Radio noise leaks through the slots round an optical port where it passes a server card's bracket. This part closes the slot along one wide side, outside towards the bracket and inside towards the module.

- It sits on the port's front edge: 0.3 mm sheet, straight for 18 mm.
- The bracket is 0.86 mm thick. Its middle plane lies 3.53 mm behind that edge, and its window is 0.55 mm outside the port's outer face.
- Inside, a module slides past with 0 to 0.3 mm of play from the sheet.
- Contact at least every 3 mm along the side: outside with the bracket, with or without a module in the port, and inside with the module whenever one is in.
- It must survive repeated module changes and cannot be allowed to come off.
- Four per card, 200,000 a year.

One strip can serve both gaps if it folds round the port's edge, so the section is a U with a leg on each face of the 0.3 mm sheet. It is 304 stainless, 0.05 mm thick and cold-rolled to spring temper, stamped and folded in a progressive die.

Slots of 0.3 mm cut both legs into six fingers at 2.9 mm pitch, which keeps the contacts under 3 mm apart. The whole strip is 17.1 mm wide and stays on the straight part of the edge.

Each outer finger arches 0.75 mm high, with its peak 3.53 mm back, in the middle of the bracket's sheet. The 0.55 mm gap presses it down by 0.2 mm. The inner fingers arch 0.35 mm, more than the module's largest play, so they touch at either end of it.

A 1 mm band at the fold stays uncut and ties the fingers together. It has a 0.5 mm hole over each finger for the laser spots that hold it on.

The model, in CadQuery:

```python
"""Wide shield spring."""

import math

import cadquery as cq

BR_T = 0.86
BR_X = -1.9
BR_MID = BR_X + BR_T / 2
CAGE_T = 0.3
MOUTH_X = -5
SHIELD_T = 0.05
SHIELD_R = 0.1
SHIELD_BAND = 1
SHIELD_L = 8
SHIELD_ARCH = 0.75
FINGER_PITCH = 2.9
FINGER_GAP = 0.3
WELD_D = 0.5
WIDE_FINGERS = 6
INNER_L, INNER_ARCH, FINGER_ROOT = 7.5, 0.35, SHIELD_BAND + 0.25
FOLD_X, INNER_Z = -SHIELD_R - SHIELD_T / 2, -CAGE_T - SHIELD_T / 2
SHIELD_SECTION = [(INNER_L, INNER_Z), ((FINGER_ROOT + INNER_L) / 2, INNER_Z + SHIELD_T - INNER_ARCH), (FINGER_ROOT, INNER_Z), (FOLD_X, INNER_Z),
                  (FOLD_X, SHIELD_T / 2), (FINGER_ROOT, SHIELD_T / 2), (BR_MID - MOUTH_X, SHIELD_ARCH - SHIELD_T / 2), (SHIELD_L, SHIELD_T / 2)]


def bent(line, t, r):
    """The edge view of a sheet, from its middle line, thickness and inside radius."""
    points = [cq.Vector(x, z, 0) for x, z in line]
    runs = [(b - a).normalized() for a, b in zip(points, points[1:])]
    normals = [cq.Vector(-d.y, d.x, 0) for d in runs]

    # start, middle and end of each bend's arc, on both faces of the sheet
    left, right = [], []
    for p, m, n in zip(points[1:], normals, normals[1:]):
        bend = math.copysign(r + t / 2, m.cross(n).z)
        centre = p + (m + n) * (bend / (1 + m.dot(n)))
        for side, offset in ((left, t / 2), (right, -t / 2)):
            side.append([centre + d * (offset - bend) for d in (m, (m + n).normalized(), n)])

    first, last = normals[0] * (t / 2), normals[-1] * (t / 2)
    start = points[0] + first
    edge = cq.Workplane("XZ").moveTo(start.x, start.y)
    for a, mid, b in left:
        edge = edge.lineTo(a.x, a.y).threePointArc(mid, b)
    for p in (points[-1] + last, points[-1] - last):
        edge = edge.lineTo(p.x, p.y)
    for a, mid, b in reversed(right):
        edge = edge.lineTo(b.x, b.y).threePointArc(mid, a)
    end = points[0] - first
    return edge.lineTo(end.x, end.y).close()


fingers = WIDE_FINGERS

spring = bent(SHIELD_SECTION, SHIELD_T, SHIELD_R).extrude((fingers * FINGER_PITCH - FINGER_GAP) / 2, both=True)

gaps = (
    cq.Workplane("XY", origin=(SHIELD_BAND + SHIELD_L / 2, 0, 0))
    .rarray(1, FINGER_PITCH, 1, fingers - 1)
    .slot2D(SHIELD_L, FINGER_GAP)
    .extrude(SHIELD_ARCH, both=True)
)

# weld holes, through the outer layer only
welds = (
    cq.Workplane("XY", origin=(SHIELD_BAND / 2, 0, 0))
    .rarray(1, FINGER_PITCH, 1, fingers)
    .circle(WELD_D / 2)
    .extrude(2 * SHIELD_T, both=True)
)

result = spring.cut(gaps).cut(welds)
```
